Each motor of a small quadcopter sits at the meeting tips of two arm strips. One plate above and one below must tie the tips together, and both are to be the same piece: 4,000 a year.

With the origin on the motor axis and x pointing outward from the craft:
- The strips are 1.5 mm thick, with tabs 6 mm long and up to 1.5 mm deep, centred at (0, ±6.15). They converge outward at 15 degrees each.
- Two M2 screws at (±4.5, 0) clamp both plates and the motor's foot, with about 150 N each.
- Between the plates the strips are 5 mm high. An ABS spacer 4.95 mm high fills the space between them and rings both screws; it stops the plates' bending and takes most of the clamp.
- The motor's shaft clip needs a 4.2 mm clear hole on the axis.
- The motor is 18 mm across and lifts with 4 N.
- The strips spring apart with about 1.3 N at each tip.
- The plate lies in propeller wash, and the motor's foot may reach 80 °C.

The tips have to be held by their tabs, so that the screws only clamp. That calls for closed slots with laminate outside them. I rout the plate from 1.5 mm phenolic sheet, which bears the motor's heat.

Each slot is 7.2 x 1.6 mm. A 6 mm tab with square corners then has 0.08 mm of play at each round end. The mouth is chamfered 0.3 mm on the face toward the strips. Because the outline is symmetrical about x, the same plate turned over serves on top.

An ear 11.2 mm long surrounds each slot and leaves 2.4 mm of laminate outboard of it, where the spring force bears. Bosses of 2.9 mm radius ring the 2.2 mm screw holes. Blends of 1 mm join bosses and ears. Nearly all of the plate hides under the motor, where it costs no thrust.

The model, in build123d:

```python
"""Motor plate."""

import math
from build123d import *

SHEET = 1.5
SLOT = SHEET + 0.1  # set from the measured sheet of each batch
SLOT_OVER = 1.2  # a slot is so much longer than its tab, whose corners then stand 0.08 from its round ends
LEAD_IN = 0.3
M2_CLEAR = 2.2
MOTOR_R = 68.3
CROSS_R = 25
BOW_R, BOW_ANGLE = 165, 15  # an arc in the middle, straight beyond it
MOTOR_TAB = 6
CROSS_U = CROSS_R / math.sqrt(2)
CROSS_ANGLE = math.degrees(math.asin(CROSS_U / BOW_R))
BOW_S = BOW_R * math.radians(BOW_ANGLE)
BOW_APEX = CROSS_U + BOW_R * (1 - math.cos(math.radians(CROSS_ANGLE)))
MOTOR_S = BOW_S + (MOTOR_R - BOW_R * math.sin(math.radians(BOW_ANGLE))) / math.cos(math.radians(BOW_ANGLE))
MOTOR_PCD = 9  # the 9 mm M2 circle of 1404 motors
MOTOR_SLOT = MOTOR_TAB + SLOT_OVER
EAR_L, EAR_OUT, EAR_IN, EAR_R = 11.2, 3.2, 3, 2.4
MOUNT_BOSS, CLIP_CLEAR = 2.9, 4.2


def rounded_polygon(corners):
    """A face through (x, y, radius) corners."""
    with BuildSketch(mode=Mode.PRIVATE) as outline:
        with BuildLine():
            Polyline(*[c[:2] for c in corners], close=True)
        make_face()
        for x, y, radius in corners:
            if radius:
                fillet(outline.vertices().sort_by_distance((x, y, 0))[0], radius)
    return outline.sketch


def on_bow(s):
    """The place of station s on a bowed strip: x along it, y outward, from its middle."""
    angle = max(-BOW_S, min(BOW_S, s)) / BOW_R
    arc = Location((BOW_R * math.sin(angle), BOW_R * (math.cos(angle) - 1), 0), (0, 0, -math.degrees(angle)))
    return arc * Pos(s - angle * BOW_R, 0)


def tab_slot(length):
    """What a slot for a strip's tab takes out of a plate. Its mouth is chamfered on top, where the tab enters."""
    with BuildPart(mode=Mode.PRIVATE) as slot:
        with BuildSketch():
            SlotOverall(length, SLOT)
        extrude(amount=SHEET - LEAD_IN)
        extrude(slot.faces().sort_by(Axis.Z)[-1], amount=LEAD_IN, taper=-45)
    return slot.part


TAB_AT = Pos(-MOTOR_R, BOW_APEX) * on_bow(MOTOR_S)  # a strip's motor tab, seen from the motor's axis


def beside_tab(along, out, side):
    spot = (TAB_AT * Pos(along, out)).position
    return spot.X, side * spot.Y


MOTOR_SLOTS = [Location(beside_tab(0, 0, side), -side * BOW_ANGLE) for side in (1, -1)]

half, slot = EAR_L / 2, tab_slot(MOTOR_SLOT)
ear = [(-half, -EAR_IN, 1.5), (-half, EAR_OUT, EAR_R), (half, EAR_OUT, EAR_R), (half, -0.5, 2)]
ears = rounded_polygon([(*beside_tab(a, o, side), r) for side in (1, -1) for a, o, r in ear[::side]])
with BuildPart() as plate:
    with BuildSketch():
        add(ears)
        with PolarLocations(MOTOR_PCD / 2, 2):
            Circle(MOUNT_BOSS)
        offset(amount=1)  # out and in again blends the bosses
        offset(amount=-1)
        Circle(CLIP_CLEAR / 2, mode=Mode.SUBTRACT)
        with PolarLocations(MOTOR_PCD / 2, 2):
            Circle(M2_CLEAR / 2, mode=Mode.SUBTRACT)
    extrude(amount=SHEET)
    with Locations(*MOTOR_SLOTS):  # the slots tie the tips of two strips together
        add(slot, mode=Mode.SUBTRACT)

result = plate.part
```
